- Lower half of a robot vacuum's fan case: carries the motor and leads exhaust to the side.
- Datum: fan axis; height 0 at the lower rubber mounts' upper faces; x right, y forward, in mm.
- Mounts at (−31, −22) and (−4.8, 39.6), on 4.2 mm posts.
- Motor plate: top at −6.4, three ST2.2 screws on a 17 mm radius at 60, 180 and 300 degrees; its bearing tube, 8 mm in diameter, rises to 1.4.
- Impeller: 50 mm in diameter, underside at 2.2, clockwise from above, 20,000 rpm.
- A welded cover closes the case 13 mm above its underside throughout.
- Exhaust leaves toward +x at x 72, between y −42 and −21. From x 53.8 a wheel motor's roof fills that way up to 17.4. The motor, 24.4 mm in diameter along y −31.3, sticks out of it to x 43.7 and its encoder to x 37.7; its top is at 10.8.
- A battery wall stands at x −37.6.
- 1.6 kPa; 150,000 a year.

The exhaust must climb over the wheel motor, so the outlet, not the impeller, sets the shape. ABS moulds this easily and welds to a cover of the same material.

The room is a spiral that opens from 26.5 to 35.5 mm in radius, which leaves just over 1 mm at its tightest point and collects air in the direction of turning. Walls are 1.8 mm and the floor 1.6 mm, 0.6 mm under the impeller.

The spiral runs into a snout about 20 mm wide inside at its end. Floor and joint rise together by 18.4 mm along it, so the underside reaches 18.4 mm before the wheel motor's roof and clears it by 1 mm. Measured upright, the depth stays the same; square to the slope the way narrows from 11.4 to 8.7 mm, and the floor thins to 1.23 mm. The mould's parting climbs with it. The upper half alone forms the walls and the snout's open end, so 0.6 degrees of draft is enough there.

Three bosses, 6.4 mm long, reach down to the motor plate, and an 8.2 mm hole takes its tube. Two flat ears have 4.8 mm holes, so the posts do not touch them and take up vibration only through rubber.

The mounts alone do not keep the snout clear. Both lie on one side, their line 20 mm from the axis, so the fan's weight tips the case, and the snout's end is about 100 mm from that line. A rise of 17.6 mm would leave a gap of only 0.2 mm: a tilt of 0.1 degrees would set the snout on the wheel motor's roof, which would then take up vibration. So the gap is 1 mm, and a soft foam pad of 20 by 14 mm, 1.5 mm thick, is glued under the snout to fill it. The fan's weight of about 0.8 N and the push of the foam gasket on its cover, about 1 N, act some 22 mm from the mounts' line, and the pad lies 90 mm from it. It carries 1.8 × 22 / 90 = 0.44 N, or 1.6 kPa; soft foam squeezed by a third pushes back with about 2 kPa, so the snout stays clear.

The outlet's top lies at 31.4 and the cover's at 33, which asks something of three neighbours. The cover's designer is asked for the same rise of 18.4 mm. The upper housing's curtain hangs down to 30.8 just beyond the outlet and would cover 0.6 mm of it, so its designer is asked to end it 0.8 mm higher. The wheel motor's lead crosses the snout's cover with its lowest wire at 32.8, and the wiring's designer is asked to run it 0.8 mm higher.

CAD program (FreeCAD, mm):

```python
"""Fan base. The brief's height 0 lies at z = 31.4 (FAN_Z) here."""

import FreeCAD as App
import Part
from FreeCAD import Vector
from math import acos, atan2, cos, degrees, hypot, radians, sin, tan

DRAFT = 0.6
SLOPE = tan(radians(DRAFT))
FILLET = 0.8  # in the inside corners of thin walls, and at the feet of ribs and posts
WALL = 1.8
THIN = 1.6
PILOT = 1.8
BOSS = 5
Z = Vector(0, 0, 1)
FAN_Z = 31.4
FAN_COVER_Z = 44.4
VOLUTE_R0, VOLUTE_R1, SNOUT_X, RAMP_START, RAMP_END, RAMP_RISE = 26.5, 35.5, 72, 29, 51, 18.4  # the rise leaves 1 mm for a foam pad on the wheel motor's roof
FAN_EARS, FAN_SCREW_R, FAN_PLATE_Z = [(-31, -22), (-4.8, 39.6)], 17, 25
MOUNT_BORE = 4.3
VOLUTE_TOP = FAN_COVER_Z + RAMP_RISE + 1


def polar(r, angle, about=(0, 0)):
    return Vector(about[0] + r * cos(radians(angle)), about[1] + r * sin(radians(angle)), 0)


FAN_SCREWS = [polar(FAN_SCREW_R, a) for a in (60, 180, 300)]


def hull(*circles):
    """The outline of a belt round circles (x, y, r), which are given anticlockwise."""
    pairs = list(zip(circles, circles[1:] + circles[:1]))
    normals = [degrees(atan2(b[1] - a[1], b[0] - a[0]) - acos((a[2] - b[2]) / hypot(b[0] - a[0], b[1] - a[1]))) for a, b in pairs]
    edges = []
    for k, (a, b) in enumerate(pairs):
        start, end = normals[k - 1], normals[k]
        edges.append(Part.Arc(polar(a[2], start, a), polar(a[2], start + (end - start) % 360 / 2, a), polar(a[2], end, a)).toShape())
        edges.append(Part.LineSegment(polar(a[2], end, a), polar(b[2], end, b)).toShape())
    return Part.Face(Part.Wire(edges))


def slab(face, z0, z1):
    """A straight extrusion between two levels."""
    return face.translated(Z * z0).extrude(Z * (z1 - z0))


def frustum(low, high):
    """A solid with flat sides between two polygons that have the same number of corners."""
    sides = [list(side) for side in zip(low, low[1:] + low[:1], high[1:] + high[:1], high)]
    faces = [Part.Face(Part.makePolygon(points + points[:1])) for points in [low, high] + sides]
    return Part.makeSolid(Part.makeShell(faces))


def pie(centre, r0, r1, start, end):
    """A drafted sector of the volute, anticlockwise from one direction to another."""
    first = degrees(atan2(start.y, start.x))
    sweep = (degrees(atan2(end.y, end.x)) - first) % 360
    foot = centre + Z * FAN_Z
    return Part.makeCone(r0, r1, VOLUTE_TOP - FAN_Z, foot, Z, sweep).rotated(foot, Z, first)


def inside_corners(part):
    """The edges along which two faces meet in a hollow."""
    corners = []
    for edge in part.Edges:
        faces = part.ancestorsOfType(edge, Part.Face)
        if len(faces) != 2:
            continue
        middle = edge.valueAt((edge.FirstParameter + edge.LastParameter) / 2)
        m, n = [face.normalAt(*face.Surface.parameter(middle)).normalize() for face in faces]
        if m.cross(n).Length > 0.7 and part.isInside(middle + (m - n) * 0.05, 1e-6, True):
            corners.append(edge)
    return corners


def rods(points, d, z0, z1):
    return [Part.makeCylinder(d / 2, z1 - z0, Vector(x, y, z0)) for x, y in points]


def spiral_arcs(spiral):
    """Centre, start and end of the arcs of the spiral, each of which runs on smoothly from the last."""
    centre = Part.Circle(*spiral[:3]).Center
    arcs = []
    for k in range(0, 8, 2):
        start, end = spiral[k], spiral[k + 2]
        if k:
            way, chord = (centre - start).normalize(), end - start
            centre = start + way * (chord.dot(chord) / (2 * chord.dot(way)))
        arcs.append((centre, start, end))
    return arcs


def volute(end, low, high):
    """The room in the fan: a spiral that opens clockwise into the exhaust snout.

    Its outline is moved out by low at FAN_Z and by high at VOLUTE_TOP. Outward, this rounds its corners.
    """
    spiral = [polar(VOLUTE_R0 + (VOLUTE_R1 - VOLUTE_R0) * k / 8, -25 - 315 * k / 8) for k in range(9)]
    arcs = spiral_arcs(spiral)
    snout = [spiral[-1], Vector(43.6, -16, 0), Vector(54, -21, 0), Vector(end, -21, 0),
             Vector(end, -38 - 4 * (end - 41) / 37, 0), Vector(41, -38, 0), spiral[0]]
    normals = [Vector(a.y - b.y, b.x - a.x, 0).normalize() for a, b in zip(snout, snout[1:])]
    throat, corner, tongue = snout[0], snout[5], snout[6]
    n_throat, n_floor, n_tongue = normals[0], normals[4], normals[5]
    hub = arcs[-1][0]
    inner = tongue + Vector(n_tongue.y, -n_tongue.x, 0) * 10  # well inside the spiral
    rounded = low > 0

    def section(by, z):
        mitred = [p + (m + n) * (by / (1 + m.dot(n))) for p, m, n in zip(snout[1:], normals, normals[1:])]
        if rounded:
            points = [hub, throat, throat + n_throat * by] + mitred[:4]
            points += [corner + n_floor * by, corner, corner + n_tongue * by]
        else:
            points = [hub, hub + n_throat * ((throat - hub).dot(n_throat) + by)] + mitred
        points += [inner + n_tongue * by, inner - n_tongue * 3]
        return [p + Z * z for p in points]

    pieces = [frustum(section(low, FAN_Z), section(high, VOLUTE_TOP))]
    pieces.append(Part.makeCylinder(10, VOLUTE_TOP - FAN_Z, Z * FAN_Z))
    for k, (centre, start, stop) in enumerate(arcs):
        r = (start - centre).Length
        first = n_throat if k == 3 and not rounded else stop - centre
        last = Vector(1, 0.2, 0) if k == 0 else start - centre  # the first arc runs on into the snout
        pieces.append(pie(centre, r + low, r + high, first, last))

    if rounded:
        pieces.append(pie(throat, low, high, n_throat, throat - hub))
        pieces.append(pie(corner, low, high, n_tongue, n_floor))
    else:
        # the last arc ends at the flat wall of the throat
        along = Vector(n_throat.y, -n_throat.x, 0) * 5

        def beyond(by, z):
            near, far = throat + n_throat * by + Z * z, throat + n_throat * 5 + Z * z
            return [near - along, near + along, far + along, far - along]

        pieces[-1] = pieces[-1].cut(frustum(beyond(low, FAN_Z), beyond(high, VOLUTE_TOP)))
    return pieces[0].multiFuse(pieces[1:]).removeSplitter()


def ramp(z0, z1):
    """The layer between two levels, which rises along the snout to clear the wheel motor."""
    line = [(-80, 0), (RAMP_START, 0), (RAMP_END, RAMP_RISE), (130, RAMP_RISE)]
    side_view = [Vector(u, -110, z0 + h) for u, h in line] + [Vector(u, -110, z1 + h) for u, h in line[::-1]]
    layer = Part.Face(Part.makePolygon(side_view + side_view[:1])).extrude(Vector(0, 220, 0))
    return layer.rotated(Vector(0, 0, 0), Z, -45)


def fan_room():
    room = volute(SNOUT_X + 6, -(VOLUTE_TOP - FAN_Z) * SLOPE, 0)
    return room.common(ramp(FAN_Z + THIN, FAN_COVER_Z + 5))


p = volute(SNOUT_X - WALL, WALL, WALL - (VOLUTE_TOP - FAN_Z) * SLOPE)
p = p.common(ramp(FAN_Z, FAN_COVER_Z))
p = p.cut(fan_room()).removeSplitter()
p = p.makeFillet(FILLET, [edge for edge in inside_corners(p) if edge.Length > 6])

for x, y in FAN_EARS:
    p = p.fuse(slab(hull((x, y, 4.2), (0.8 * x, 0.8 * y, 6)), FAN_Z, FAN_Z + THIN)).removeSplitter()
p = p.cut(rods(FAN_EARS, MOUNT_BORE + 0.5, FAN_Z, FAN_Z + THIN) + rods([(0, 0)], 8.2, FAN_Z, FAN_Z + THIN))

# Screw bosses, cored down to the wall that they stand on
boss_height = FAN_Z - FAN_PLATE_Z
boss_foot = BOSS / 2 + boss_height * SLOPE
screws = [(s.x, s.y) for s in FAN_SCREWS]
p = p.fuse([Part.makeCone(BOSS / 2, boss_foot, boss_height, Vector(x, y, FAN_PLATE_Z)) for x, y in screws]).removeSplitter()
p = p.cut(rods(screws, PILOT, FAN_PLATE_Z, FAN_Z))
p = p.cut([Part.makeCone(PILOT / 2 + 0.3, PILOT / 2, 0.3, Vector(x, y, FAN_PLATE_Z)) for x, y in screws]).removeSplitter()
feet = [edge for edge in p.Edges
        if isinstance(edge.Curve, Part.Circle)
        and abs(edge.Curve.Center.z - FAN_Z) < 0.01
        and abs(edge.Curve.Radius - boss_foot) < 0.01]
p = p.makeFillet(FILLET, feet)

result = p
Part.show(result)
```
